This part fastens a concealed hinge to a cabinet door and holds the door ends of its two links. Yearly need: 2,000,000.

Datum: the bore's centre on the door's back face; x toward the door's near edge, depths into the door.
- Bore: 35 mm, 12 mm deep. Nothing over 3 mm proud of the door.
- Two 4 mm countersunk wood screws at x = −6, 24 mm either side.
- Two 2.5 mm pins: at x = 10.1, depth 6.5, and x = 13.5, depth 2.9. Only the second runs right across the cup. The first is in two short halves, one in each side wall and 2.2 mm into the pocket, because the inner link swings through between them as the door shuts.
- The outer link, 12.8 mm wide, turns on the deeper pin. The inner link, 6 mm wide, turns on the other and leaves over the edge side, up to 4.5 mm deep.
- With the door shut, the arm's nose folds in round x = −8, its pivot up to 5.6 mm deep, and is 17.2 mm wide over its rivet heads.
- The outer link's two cheeks, 5.4 to 6.4 mm off the middle, must be stopped at 108 degrees of opening, against 5 N m. The inner link then pushes on its pin with 570 N.

It has to be cheap and stand kitchen steam.

A thin pocket with a flange, at this volume, is a drawing: 0.8 mm DC01, drawn in three stages, trimmed, pierced and nickel-plated. It is 34.8 mm across and 11.8 mm deep.

The pocket has two widths. At 23 mm it takes the arm's nose; at the pins it narrows to 13.2 mm, which guides the outer link with 0.2 mm a side and keeps the upper pin's span short. Corners are rounded in plan and at the floor for drawing.

The end wall has an 8 mm gap for the inner link. What is left on each side stands up as a sloping land, and the cheeks stop on it. The upper pin loads each hole with 285 N / (2.5 × 0.8) = 143 MPa. The lower pin's holes and the lands carry more and have little to spare, so they need a test.

The flange stands 2.6 mm off the door and is dimpled 1.6 mm at the screws, so that their heads lie sunk.

The model, in FreeCAD:

```python
"""Cup, from the middle of its underside, z up out of the door. The door's back face is at z = 11.8."""

from math import cos, radians, sin, tan

import FreeCAD as App
import Part
from FreeCAD import Vector


def polar(length, angle):
    return Vector(length * cos(radians(angle)), 0, length * sin(radians(angle)))


LOWER_PIN = Vector(10.1, 0, 5.3)
PIN_PITCH, PIN_SLANT = 5, 46.5
UPPER_PIN = LOWER_PIN + polar(PIN_PITCH, PIN_SLANT)
PIN_D = 2.5
PLAY = 0.1
CUP_T, CUP_D, CUP_DEPTH = 0.8, 34.8, 11.8
FLANGE_BACK, FLANGE_FRONT, FLANGE_W, FLANGE_TOP, FLANGE_R = -20, 0.9, 62.6, 14.4, 5
LIP_TOP, EDGE_R, FOOT_R, RIM_R, FLOOR_R = 11.5, 1.6, 0.3, 1.2, 1.6
WELL, THROAT = 11.5, 6.6
POCKET, POCKET_END = [(-15.4, 6.4, 4), (-12, WELL, 4), (1.1, WELL, 4), (5.5, THROAT, 4), (15.4, THROAT, 2.5)], (16.8, 0, 16)
SCREW_HOLES, SCREW_HOLE_D = [(-6, side * 48 / 2) for side in (1, -1)], 4.6
DIMPLE_R, DIMPLE_DEPTH, DIMPLE_SLOPE = 2.6, 1.6, 45
RIM_NOTCH = [(-13, 11.5), (-11.6, 12.4), (-7.8, 12.4), (-6.4, 11.5)]
GATE_W, GATE_Z = 8, 7  # gap in the end wall for the inner link
STOP = [(14, 9), (18, 9), (18, 12.3), (16.7, 12.3), (14, 11)]  # the end wall stands up in two sloping lands, which stop the outer link's cheeks
ARM_W = 15.4


def mirrored(half, *middle):
    """The corners of an outline from its half on +y."""
    return [*half, *middle] + [(x, -y, *r) for x, y, *r in reversed(half)]


def outline(corners, z, grow):
    """A closed wire at z from counterclockwise corners (x, y, radius), moved outwards by grow."""
    points = [Vector(x, y, z) for x, y, _ in corners]
    arcs = []
    for i, (_, _, radius) in enumerate(corners):
        corner = points[i]
        before = (corner - points[i - 1]).normalize()
        after = (points[(i + 1) % len(points)] - corner).normalize()
        side = 1 if before.cross(after).z > 0 else -1  # -1 where the outline turns inwards
        setback = radius * tan(before.getAngle(after) / 2)
        start = corner - before * setback
        end = corner + after * setback
        centre = start + Vector(-before.y, before.x, 0) * (side * radius)
        arcs.append((
            start + Vector(before.y, -before.x, 0) * grow,
            centre + (corner - centre).normalize() * (radius + side * grow),
            end + Vector(after.y, -after.x, 0) * grow,
        ))
    edges = []
    for i, arc in enumerate(arcs):
        edges.append(Part.Arc(*arc).toShape())
        edges.append(Part.LineSegment(arc[2], arcs[(i + 1) % len(arcs)][0]).toShape())
    return Part.Wire(edges)


def prism(profile, y, reach):
    """A profile of (x, z) points, extruded by reach to both sides of y."""
    points = [Vector(x, y - reach, z) for x, z in profile]
    return Part.Face(Part.makePolygon(points + points[:1])).extrude(Vector(0, 2 * reach, 0))


def dent(under, x, y, z, radius, depth, slope):
    """A round seat sunk in the face at z, as it lies `under` that face."""
    radius += under * tan(radians(slope / 2))
    height = depth + 4
    return Part.makeCone(radius, radius + height / tan(radians(slope)), height, Vector(x, y, z - depth - under))


def ring(shape, x, y, z, reach):
    """Picks the level edges within reach of a point."""
    centre = Vector(x, y, z)
    return [
        e for e in shape.Edges
        if all(abs(p.z - z) < 1e-4 and (p - centre).Length < reach for p in e.discretize(4))
    ]


def cross_holes(centres, pin_d):
    return [
        Part.makeCylinder((pin_d + PLAY) / 2, 2 * ARM_W, centre - Vector(0, ARM_W, 0), Vector(0, 1, 0))
        for centre in centres
    ]


def cup_form(under):
    """All that lies below the cup's show face (under = 0) or its back (under = thickness)."""
    lip = LIP_TOP - under
    flange = Part.makeBox(
        FLANGE_FRONT - FLANGE_BACK - 2 * under,
        FLANGE_W - 2 * under,
        FLANGE_TOP - LIP_TOP,
        Vector(FLANGE_BACK + under, -FLANGE_W / 2 + under, lip),
    )
    uprights = [e for e in flange.Edges if abs(e.Vertexes[0].Z - e.Vertexes[-1].Z) > 1]
    flange = flange.makeFillet(FLANGE_R - under, uprights)
    flange = flange.makeFillet(EDGE_R - under, ring(flange, 0, 0, FLANGE_TOP - under, 39))
    form = Part.makeBox(60, 80, 16, Vector(-30, -40, lip - 16)).fuse(flange)
    form = form.makeFillet(FOOT_R + under, ring(form, 0, 0, lip, 39))

    wire = outline(mirrored(POCKET, POCKET_END)[::-1], CUP_T - under, under)
    pocket = Part.Face(wire).extrude(Vector(0, 0, FLANGE_TOP))

    def on_rim(edge):
        return all(
            p.z > LIP_TOP - 1 and pocket.distToShape(Part.Vertex(p))[0] < 1e-4
            for p in edge.discretize(3)
        )

    form = form.cut(pocket)
    form = form.makeFillet(RIM_R - under, [e for e in form.Edges if on_rim(e)])

    stop = prism(STOP, 0, THROAT)
    form = form.fuse(stop).cut(pocket)
    form = form.makeFillet(FLOOR_R + under, ring(form, 0, 0, CUP_T - under, CUP_D))
    for x, y in SCREW_HOLES:
        form = form.cut(dent(under, x, y, FLANGE_TOP, DIMPLE_R, DIMPLE_DEPTH, DIMPLE_SLOPE))
        form = form.makeFillet(RIM_R - under, ring(form, x, y, FLANGE_TOP - under, 5))
    return form


# what goes into the door's bore, and what stands above the door
trim = Part.makeCylinder(CUP_D / 2, 2 * (FLANGE_TOP + 1), Vector(0, 0, -FLANGE_TOP - 1)).fuse(
    Part.makeBox(2 * CUP_D, 2 * FLANGE_W, FLANGE_TOP, Vector(-CUP_D, -FLANGE_W, CUP_DEPTH))
)

screw_holes = [Part.makeCylinder(SCREW_HOLE_D / 2, 4, Vector(x, y, FLANGE_TOP - 4)) for x, y in SCREW_HOLES]
gate = Part.makeBox(6, GATE_W, 6, Vector(CUP_D / 2 - 3, -GATE_W / 2, GATE_Z))

cup = cup_form(0).cut(cup_form(CUP_T)).common(trim)
for hole in screw_holes + cross_holes([LOWER_PIN, UPPER_PIN], PIN_D):
    cup = cup.cut(hole)
cup = cup.cut(gate)
for y in (-FLANGE_W / 2, FLANGE_W / 2):
    cup = cup.cut(prism(RIM_NOTCH, y, 2 * CUP_T))

result = cup.removeSplitter()
Part.show(result)
```
